We need the driven pulley for a robot arm's shoulder. An 18-tooth MXL pulley on the motor drives it at 5:1 through a belt 6.35 mm wide. The motor's pulley has a hub and a flange that guide the belt.

It turns on a 4 mm shaft through a flanged ball bearing of 4 × 8 × 3 mm, pressed into the face away from the arm. The other face lies against the arm's link, an 8 mm square bar on the same shaft. One M4 screw, 16 mm from the axis, ties the two together.

A second 4 mm shaft passes 32 mm from the axis, so nothing may reach beyond 30 mm. The width available is 12 mm. Torque is 1.2 N m with full load and 4 N m when stalled.

It should be light, and pupils should find spare M4 holes on an 8 mm pitch for other builds. Yearly need: 2,000.

Five times 18 gives 90 teeth, with a tip radius of 28.9 mm. That clears the second shaft by 1.2 mm.

Cutting 90 fine grooves in every pulley is slow, so I extrude the whole profile in 6063-T6: grooves, four spokes and screw holes. Each pulley is then parted off 8 mm wide, faced and reamed. The width leaves about 0.8 mm on each side of the belt, and since the motor's pulley guides the belt, no flanges are needed here.

The spokes are 8 mm wide and the rim is 2.2 mm thick under the grooves. Each spoke has 4.1 mm holes at 8, 16 and 24 mm from the axis. A 2.4 mm slit opens each hole into the window beside it, so the die needs no slender core for a closed hole. The screw at 16 mm carries 1.2 / 0.016 = 75 N, or 250 N in a stall.

The bore is reamed to 7.99 mm for a light press on the 8 mm bearing, with a small chamfer at both ends to start it.

CAD program (CadQuery, mm):

```python
"""Large pulley."""

from math import pi, sqrt
import cadquery as cq

HOLE = 4.1
MXL, PITCH_LINE = 2.032, 0.254
LARGE_TEETH = 90
GROOVE_TOP, GROOVE_FLOOR, GROOVE_DEPTH = 1.25, 0.8, 0.65
LARGE_T, RIM_R, SPOKE_W, SPOKES, WINDOW_R, SLIT_W = 8, 26, 8, 4, 3, 2.4
SPOKE_HOLES, SLIT_L = (8, 16, 24), 5
BORE_CHAMFER = 0.3
BEARING_SEAT = 7.99


def toothed_disc(teeth, bore):
    """An MXL pulley with a groove on +x."""
    tip = teeth * MXL / (2 * pi) - PITCH_LINE
    floor, top = tip - GROOVE_DEPTH, GROOVE_TOP + (GROOVE_TOP - GROOVE_FLOOR)
    groove = (
        cq.Workplane("XY")
        .polyline([
            (floor, -GROOVE_FLOOR / 2),
            (tip + GROOVE_DEPTH, -top / 2),
            (tip + GROOVE_DEPTH, top / 2),
            (floor, GROOVE_FLOOR / 2),
        ])
        .close()
        .extrude(LARGE_T)
        .val()
    )
    grooves = cq.Workplane("XY").polarArray(0, 0, 360, teeth).eachpoint(lambda loc: groove.moved(loc))
    return (
        cq.Workplane("XY")
        .circle(tip)
        .circle(bore / 2)
        .extrude(LARGE_T)
        .edges("%CIRCLE")
        .edges(cq.selectors.RadiusNthSelector(0))
        .chamfer(BORE_CHAMFER)
        .cut(grooves)
    )


def window():
    """The window between the spokes on +x and +y."""
    near = SPOKE_W / 2
    far = sqrt(RIM_R**2 - near**2)
    return (
        cq.Workplane("XY")
        .moveTo(near, near)
        .lineTo(far, near)
        .threePointArc((RIM_R / sqrt(2), RIM_R / sqrt(2)), (near, far))
        .close()
        .extrude(LARGE_T)
        .edges("|Z")
        .fillet(WINDOW_R)
    )


# screw holes, open to the window
holes = cq.Workplane("XY").pushPoints([(0, r) for r in SPOKE_HOLES]).circle(HOLE / 2).extrude(LARGE_T)
slits = (
    cq.Workplane("XY")
    .pushPoints([(SLIT_L / 2, r) for r in SPOKE_HOLES])
    .slot2D(SLIT_L + SLIT_W, SLIT_W)
    .extrude(LARGE_T)
)
opening = window().union(slits).union(holes).val()
openings = cq.Workplane("XY").polarArray(0, 0, 360, SPOKES).eachpoint(lambda loc: opening.moved(loc))

result = toothed_disc(LARGE_TEETH, BEARING_SEAT).cut(openings)
```
